- Couples a servo's horn to a fixed shaft below it, so that the servo turns itself and the head it sits in.
- Datum: the horn's face, looking down.
- Horn: 20.5 mm across, with a central boss of 8 mm, 2 mm high, and four M2 threads on a 16 mm circle. The threads are 2 mm deep, with the servo's case right behind them.
- Shaft: 11 mm round, ending 5 mm below the datum in a tang 5.95 mm thick and 7 mm long.
- Torque: 3 N m at most, both ways. Free play would show as a twitch of the head.
- Servo and hub drop onto the shaft together from above.
- Room: 32 mm wide, 16 mm down from the datum.
- 40 a year.

Because the hub drops on blind, it has an open slot with 0.5 mm lead-ins. The slot is 6 mm wide and 6 mm deep and takes 5.5 mm of the tang. A set screw, M3 from the side, pushes the tang against one wall and takes up the 0.05 mm of play. Torque tips the tang about an edge of that wall, 4.6 mm off the axis, so at 3 N m the screw must push with more than 3,000 / 4.6 = 650 N. Tightened to 0.6 N m, it gives some 600 / (0.2 × 3) = 1,000 N, and removable thread locker keeps it there. The edge then presses with less than 90 MPa, easy for steel.

The height follows from the screws. At 10.5 mm, standard M2 × 12 screws from below reach 1.5 mm into the horn and end 0.5 mm short of the servo's case. Each carries 3,000 / 8 / 4 = 94 N.

The holes sit at 45° to the slot, which leaves 1.5 mm of steel between hole and slot and room for the screw heads. An 8.1 mm recess on top finds the horn's boss.

The outside equals the horn's 20.5 mm. It is turned, slotted, then drilled and tapped.

The model, in CadQuery:

```python
"""Servo hub. Suits the servo's horn: M2 on a circle of 16, round a boss of 8. Its slot sits on the fixed shaft's tang; the set screw holds the tang against one wall, free of play. z runs up from the hub's underside, so the horn's face is at z = 10.5."""

import cadquery as cq

CLEAR = {2: 2.2, 2.5: 2.7, 3: 3.4, 4: 4.5, 5: 5.5, 6: 6.6, 8: 9}
TANG = 6
LEAD_IN = 0.5
HORN_D, HORN_PCD, HORN_BOSS, HORN_T = 20.5, 16, 8, 2
HUB_H, HUB_SLOT, HUB_SCREW_Z = 10.5, 6, 3

pilot, floor = (HORN_BOSS + 0.1) / 2, HUB_H - HORN_T - 0.5

hub = (
    cq.Workplane("XY")
    .circle(HORN_D / 2)
    .extrude(HUB_H)
    .faces("<Z")
    .edges()
    .chamfer(0.3)
    .faces(">Z")
    .workplane(origin=(0, 0, HUB_H))
    .hole(2 * pilot, HUB_H - floor)
    .faces(">Z")
    .workplane(origin=(0, 0, HUB_H))
    .polarArray(HORN_PCD / 2, 45, 360, 4)
    .hole(CLEAR[2])
)

slot = (
    cq.Workplane("YZ")
    .polyline([
        (TANG / 2 + LEAD_IN, 0),
        (TANG / 2, LEAD_IN),
        (TANG / 2, HUB_SLOT),
        (-TANG / 2, HUB_SLOT),
        (-TANG / 2, LEAD_IN),
        (-TANG / 2 - LEAD_IN, 0),
    ])
    .close()
    .extrude(HORN_D, both=True)
)

set_screw = (
    cq.Workplane("XZ", origin=(0, -TANG / 2, HUB_SCREW_Z))
    .circle(3 / 2)
    .extrude(HORN_D / 2)
)

result = hub.cut(slot).cut(set_screw)
```
